Between a robot's turret disc and its shoulder gearbox there must be a foot. Origin: on the disc's top face, under the shoulder's axis; x points to the rear.

The gearbox has a flat base of 96 x 44 mm, centred, with M5 threads at (±27, ±14). The disc is 140 mm across, with its centre at x = 22, and has M5 threads at (-28, ±35) and (38, ±35). Gearbox and foot are joined first and then lowered onto the disc, so the disc's screws must be reached from above.

A motor tube reaches rearward from the gearbox, and its underside hangs 3 mm below the gearbox's base. As the turret swings, it must pass over a fitting that stands 13 mm above the disc's face.

The shoulder's drive can tilt the foot with 100 Nm, forward or back. It stands in the rain. Four a year.

The tube sets the height. A foot of 20 mm puts its underside 17 mm above the disc, 4 mm clear of the fitting.

The foot is milled from one block of 6061-T6 and anodised black. Its upper part matches the gearbox's base, 96 x 44 mm. Four M5 screws enter from below, with heads sunk 8 mm so that the foot lies flat on the disc.

A 5 mm flange, 82 mm wide, reaches out beside the block to the disc's screws, where a key comes from above. At the front it stops at x = -36, because the disc curves away. Under 100 Nm the harder-loaded screws pull with about 650 N each. On a 13 mm lever and some 23 mm of flange, that bends it with about 90 MPa.

A 38 x 28 mm hole through the middle saves 55 g. Two grooves along each side, 3 mm wide and 2.5 mm deep, complete the block.

The part in FreeCAD (millimetres):

```python
"""Shoulder foot. Lies along x, under the shoulder's housing."""

import FreeCAD as App
import Part
from FreeCAD import Vector

CLEAR = {3: 3.4, 4: 4.5, 5: 5.5, 6: 6.6, 8: 9.0}
BOX_L = 96
BOX_W = 44
FIN_W = 3
FIN_PITCH = 6
FIN_DEPTH = 2.5
BASE_SCREWS = [(x, z) for x in (-27, 27) for z in (-14, 14)]
FOOT_BLOCK_H = 20
FOOT_BLOCK_W = 82
FOOT_BLOCK_SCREWS = [(x, y) for x in (-28, 38) for y in (-35, 35)]

UP = Vector(0, 0, 1)
DOWN = Vector(0, 0, -1)


def block(length, width, height, x=0, y=0, z=0):
    """A box centred on (x, y), standing on z."""
    return Part.makeBox(length, width, height, Vector(x - length / 2, y - width / 2, z))


def rounded_block(length, width, height, radius, x=0):
    box = block(length, width, height, x)
    return box.makeFillet(radius, [e for e in box.Edges if e.BoundBox.ZLength > height / 2])


def drilled(d, depth, mouth, direction):
    return Part.makeCylinder(d / 2, depth, mouth, direction)


def counterbored(d, depth, sunk, mouth, direction):
    head = {3: 6, 4: 8, 5: 9.5, 6: 11}[d]
    return drilled(head, sunk, mouth, direction).fuse(drilled(CLEAR[d], depth, mouth, direction))


flange = rounded_block(BOX_L - 12, FOOT_BLOCK_W, 5, 8, x=6)
flange = flange.fuse(block(BOX_L, BOX_W, 5)).removeSplitter()
inner_corners = [
    e for e in flange.Edges
    if e.BoundBox.ZLength > 2.5
    and abs(abs(e.CenterOfMass.y) - BOX_W / 2) < 0.01
    and -BOX_L / 2 + 0.01 < e.CenterOfMass.x < 0
]
flange = flange.makeFillet(4.5, inner_corners)

part = flange.fuse(block(BOX_L, BOX_W, FOOT_BLOCK_H)).removeSplitter()

cutters = [
    block(BOX_L, 2 * FIN_DEPTH, FIN_W, y=k * BOX_W / 2, z=FOOT_BLOCK_H - 4 - n * FIN_PITCH - FIN_W / 2)
    for k in (-1, 1) for n in range(2)
]
cutters.append(rounded_block(38, 28, FOOT_BLOCK_H, 7))
cutters += [counterbored(5, FOOT_BLOCK_H, 8, Vector(x, y, 0), UP) for x, y in BASE_SCREWS]
cutters += [drilled(CLEAR[5], 5, Vector(x, y, 5), DOWN) for x, y in FOOT_BLOCK_SCREWS]

for cutter in cutters:
    part = part.cut(cutter)

result = part.removeSplitter()
Part.show(result)
```
